Keep workshop dust out of a motor's terminal box, where the box meets the motor's flat side. Measure from the middle of the box's lower end, x across and y along.

The flat is 36 mm wide, and the box covers 65 mm of its length. Two seams between motor pieces cross it at y = 40 and 46. A cable window, 18 wide, runs from y = 5.4 to 40.

The box has a seat for the seal, 33.6 wide, 65 long and 0.8 deep, with metal rims beside it that land on the motor. Its inner pocket is 26 × 50 with 4.5 corner radii, starting at y = 6. Four M2.5 screws pass at (±6, 2.7) and (±14, 61).

Grease may be present. The box is seldom opened. Quantity: 72 a year.

The seal must bridge two seams that may not be quite level, so it needs a soft flat sheet, not a cord. NBR withstands grease. The shape is flat, so it is cut from 1 mm sheet.

The seat is 0.8 mm deep. When the box's rims land on the motor, the sheet is squeezed by 0.2 mm, a fifth of its thickness, however hard the screws are turned.

Squeezed rubber spreads sideways. The gasket is therefore 33 mm wide in a seat of 33.6, with 0.3 mm free on each side.

The opening copies the box's pocket, which leaves 3.5 mm of rubber along the sides, 6 mm at the lower end and 9 mm at the upper. The four holes are 2.9 mm, so the screws pass without dragging the sheet. At the upper pair about 1 mm of rubber remains outside each hole.

The model, in build123d:

```python
"""Box gasket."""

from build123d import *

CLEAR = {2: 2.4, 2.5: 2.9, 3: 3.4, 4: 4.5, 5: 5.5, 10: 11}  # ISO 273 medium


def at_height(points, z):
    return [(x, y, z) for x, y, _ in points]


BOX_L = 65
BOX_H = 16
BOX_POCKET_W = 26
BOX_POCKET_L = 50
BOX_POCKET_Y = 6
BOX_POCKET_R = 4.5
BOX_COVER_HOLES, BOX_HOUSING_HOLES = [(x, 2.7, BOX_H) for x in (-6, 6)], [(x, 61, BOX_H) for x in (-14, 14)]
GASKET_W = 33
GASKET_T = 1
BOX_HOLES = BOX_COVER_HOLES + BOX_HOUSING_HOLES
FROM_END = (Align.CENTER, Align.MIN)


def box_pocket():
    with BuildSketch() as outline:
        with Locations((0, BOX_POCKET_Y)):
            RectangleRounded(BOX_POCKET_W, BOX_POCKET_L, BOX_POCKET_R, align=FROM_END)
    return outline.sketch


def gasket_outline():
    with BuildSketch() as outline:
        Rectangle(GASKET_W, BOX_L, align=FROM_END)
        add(box_pocket(), mode=Mode.SUBTRACT)
        with Locations(*at_height(BOX_HOLES, 0)):
            Circle(CLEAR[2.5] / 2, mode=Mode.SUBTRACT)
    return outline.sketch


with BuildPart() as gasket:
    extrude(gasket_outline(), GASKET_T)

result = gasket.part
```
